Design the centre piece of a universal joint at the end of a heavy actuator. Two forks, at right angles, swing on it.

- Four bought needle cups for 38 mm journals, two on each axis, all in one plane. Their needles run directly on this part.
- From the joint's centre: cup mouths at 42 mm, needles between about 46 and 64 mm, cup floors at 64.53 mm.
- The widths of fork, cups and this part can stray by 0.18 mm together, and the joint must never bind endwise.
- Load: 150 kN of push or 80 kN of pull along the actuator, shared by the two cups of an axis.
- All four cups are greased from one M8 × 1 nipple, which faces along the actuator.
- Dust and salty air outside the joint's boot.
- 24 a year.

Needles running on the journals need a hard, ground surface over a tough core, hence case-hardened 16MnCr5. At 24 a year the cross is milled from flame-cut plate; a forging die wouldn't pay.

Each 37.97 mm trunnion takes 75 kN. With the needles' middle 13.5 mm from the shoulder, the root bears 75,000 × 13.5 / 5,374 = 188 MPa nominal, and perhaps 2.5 times that at its 1 mm fillet. The body is 42 mm thick with 20 mm radii between the arms. At the centre it bears 75,000 × 55 / (83 × 42² / 6) = 169 MPa. One axis is pushed up and the other down, so each face is stretched along one axis and squeezed along the other, and the edge of the nipple's hole bears up to four times that, 676 MPa. The core yields at some 500 MPa in this thickness, so full push can make that edge yield in a spot, while the section round it stays at a third of the yield.

The shoulders are 83 mm apart, 0.5 mm clear of each cup. Over the ends it is ground to 128.86 mm, which leaves 0.2 mm of play against the 0.18 mm of stray. Two crossing 6 mm bores carry grease from the nipple to all four ends. But a plain flat end that rests on its cup's floor would shut its own bore, and that cup would get no grease. So a groove 3 mm wide and 0.8 mm deep runs right across each end, from the bore out to the chamfer. The chamfer is 1 mm deep, so the groove stops 0.2 mm short of the journal on which the needles run.

The part in FreeCAD (millimetres):

```python
"""Cross."""

import math
import FreeCAD as App
import Part
from FreeCAD import Vector

PITCH = {5: 0.8, 6: 1, 8: 1.25, 10: 1.5, 12: 1.75, 16: 2, 20: 2.5, 24: 3}
LEAD_IN = 1
CUP_MOUTH = 42
CUP_FLOOR, END_PLAY = 64.53, 0.2  # a cross floats between the floors of two cups; the widths of yoke, cups and cross stray by 0.18 together
TRUNNION_D, TRUNNION_END, CROSS_FLATS, CROSS_ARM, CROSS_T, CROSS_FILLET = 37.97, CUP_FLOOR - END_PLAY / 2, 2 * CUP_MOUTH - 1, 42, 42, 20
GREASE_D, NIPPLE_THREAD = 6, 9
END_GROOVE_W, END_GROOVE_DEPTH = 3, 0.8  # lets grease out of an end that rests on its cup's floor; shallower than the chamfer, to spare the journal


def polar(radius, spread, angle, z=0):
    return App.Rotation(Vector(0, 0, 1), angle).multVec(Vector(radius, spread, z))


def from_side(radius, z, angles):
    """Places round a cylinder; their z points outward, their x down."""
    return [App.Placement(polar(radius, 0, angle, z), App.Rotation(Vector(0, 0, 1), angle) * App.Rotation(Vector(0, 1, 0), 90)) for angle in angles]


def drill(shape, places, diameter, depth):
    hole = Part.makeCylinder(diameter / 2, depth, Vector(0, 0, -depth))
    return shape.cut([hole.transformed(place.toMatrix()) for place in places]).removeSplitter()


def core_size(thread, pitch=None):
    return round(thread - (pitch or PITCH[thread]) + 0.01, 1)


def cross_outline(reach, half, radius, z):
    """Closed wire of the four arms, with rounded inner corners."""
    edges = []
    tangent = half + radius
    middle = tangent - radius * math.sqrt(0.5)
    for angle in (0, 90, 180, 270):
        a, b, c, d, e, f = [polar(x, y, angle, z) for x, y in (
            (reach, -half), (reach, half), (tangent, half), (middle, middle), (half, tangent), (half, reach))]
        edges += [
            Part.LineSegment(a, b).toShape(),
            Part.LineSegment(b, c).toShape(),
            Part.Arc(c, d, e).toShape(),
            Part.LineSegment(e, f).toShape(),
        ]
    return Part.Wire(edges)


arms = Part.Face(cross_outline(CROSS_FLATS / 2, CROSS_ARM / 2, CROSS_FILLET, -CROSS_T / 2))
part = arms.extrude(Vector(0, 0, CROSS_T))
for axis in (Vector(1, 0, 0), Vector(0, 1, 0)):
    trunnions = Part.makeCylinder(TRUNNION_D / 2, 2 * TRUNNION_END, axis * -TRUNNION_END, axis)
    part = part.fuse(trunnions).removeSplitter()

part = part.makeFillet(1, [e for e in part.Edges if isinstance(e.Curve, Part.Circle) and math.isclose(e.Curve.Center.Length, CROSS_FLATS / 2, abs_tol=1e-5)])
part = part.makeChamfer(LEAD_IN, [e for e in part.Edges if isinstance(e.Curve, Part.Circle) and e.Curve.Center.Length > TRUNNION_END - 1e-3])

part = drill(part, from_side(TRUNNION_END, 0, (0, 90)), GREASE_D, 2 * TRUNNION_END)
groove = Part.makeBox(END_GROOVE_W, TRUNNION_D, END_GROOVE_DEPTH, Vector(-END_GROOVE_W / 2, -TRUNNION_D / 2, -END_GROOVE_DEPTH))
part = part.cut([groove.transformed(place.toMatrix()) for place in from_side(TRUNNION_END, 0, (0, 90, 180, 270))])

top = App.Placement(Vector(0, 0, CROSS_T / 2), App.Rotation())
part = drill(part, [top], core_size(8, 1), CROSS_T / 2 + 4)
part = drill(part, [top], 8, NIPPLE_THREAD)

result = part
Part.show(result)
```
